A toy robot's arm turns by hand on an 8 mm plastic spindle, and a rubber ring round the spindle, 8 mm bore and 1.5 mm thick, gives it friction. We need the piece that closes the spindle's end and keeps the ring squeezed to 1.2 mm against the arm. From the plane where the ring must be stopped, the spindle goes on for 1.6 mm at 7.6 mm diameter, with two flats 5.5 mm apart, and has a pilot hole in its end for a 2.6 × 8 mm pan-head screw. The ring can drag with 0.15 N m, in both directions and with grease about; that drag must not loosen the screw. Two go in each robot, 120,000 a year.

The cap has two jobs: to press on the ring, and to keep the ring's drag off the screw. A plain washer would do the first and slowly unscrew itself.

So the cap has a 1.6 mm deep recess with flats 5.45 mm apart, 0.05 mm tighter than the spindle's 5.5 mm, so that the screw presses it on without play and then only clamps. At 0.15 N m the corners of the flats carry 150 / 5.2 = 29 N each. With an easy fit, of 0.2 mm play, the cap could turn about 2.2° each way before they hold. With grease about, the screw's clamping can't be trusted to stop that, and each time the arm turns back the cap would rub under the screw's head and could work it loose. A 0.3 mm lead-in opens the flats to 5.67 mm at the mouth, so the cap finds the spindle's flats before the screw draws it down. The recess is as deep as the spindle's end is long, so the cap stops in the ring's plane and sets the squeeze by itself.

The outside is 13 mm across, which covers the ring's 11 mm with room for its bulge. Over the recess stands a 1.8 mm floor with a 2.8 mm hole; the screw keeps 6.2 mm for its thread. The top edge has a 0.4 mm chamfer. I mould it in acetal, which stands grease and creeps little under the ring's steady push. It needs no slides.

The part in build123d (millimetres):

```python
"""Hub cap."""

import math
from build123d import *

DRAFT = 1.0  # outer walls
FINE_DRAFT = 0.6  # ribs, bosses and bores
SCREW_HOLE = 2.8
WELL_FLOOR = 1.8
SPINDLE = 8
CAP_KEY, CAP_FLATS = 1.6, 5.5  # the spindle's flatted end, which keeps the ring's drag off the screw
CAP_GRIP, CAP_LEAD = 0.05, 0.3  # the press fit of the recess on those flats, and the lead-in at its mouth
X, Y, Z = Vector(1, 0, 0), Vector(0, 1, 0), Vector(0, 0, 1)


def tan(degrees):
    return math.tan(math.radians(degrees))


def post(at, way, length, d, draft=FINE_DRAFT):
    """A round post or hole from a point along a way; it widens by its draft."""
    plane = Plane(Vector(at), z_dir=way)
    return Solid.make_cone(d / 2, d / 2 + length * tan(draft), length, plane) if draft else Solid.make_cylinder(d / 2, length, plane)


def block(at, way, length, wide, high, draft=FINE_DRAFT):
    """A rib or pocket from the middle of its small end along an axis; it widens by its draft. Its sizes follow in the order x, y, z."""
    across, up = (v for v in (X, Y, Z) if abs(v.dot(way)) < 0.5)
    grow = length * tan(draft)
    plane = Plane(Vector(at), x_dir=across, z_dir=across.cross(way))
    plane = Plane(plane.from_local_coords((-wide / 2, 0, -high / 2)), x_dir=across, z_dir=plane.z_dir)
    return Solid.make_wedge(wide, length, high, -grow, -grow, wide + grow, high + grow, plane)


with BuildPart() as cap:
    add(post((0, 0, CAP_KEY + WELL_FLOOR), -Z, CAP_KEY + WELL_FLOOR, 13, DRAFT))
    chamfer(cap.edges().group_by(Axis.Z)[-1], 0.4)
    add([post((0, 0, deep), -Z, deep, SPINDLE - 0.2, draft) & block((0, 0, deep), -Z, deep, 10, CAP_FLATS - CAP_GRIP, draft)
         for deep, draft in ((CAP_KEY, FINE_DRAFT), (CAP_LEAD, 20))], mode=Mode.SUBTRACT)  # the recess and its lead-in
    Hole(SCREW_HOLE / 2)

result = cap.part
```
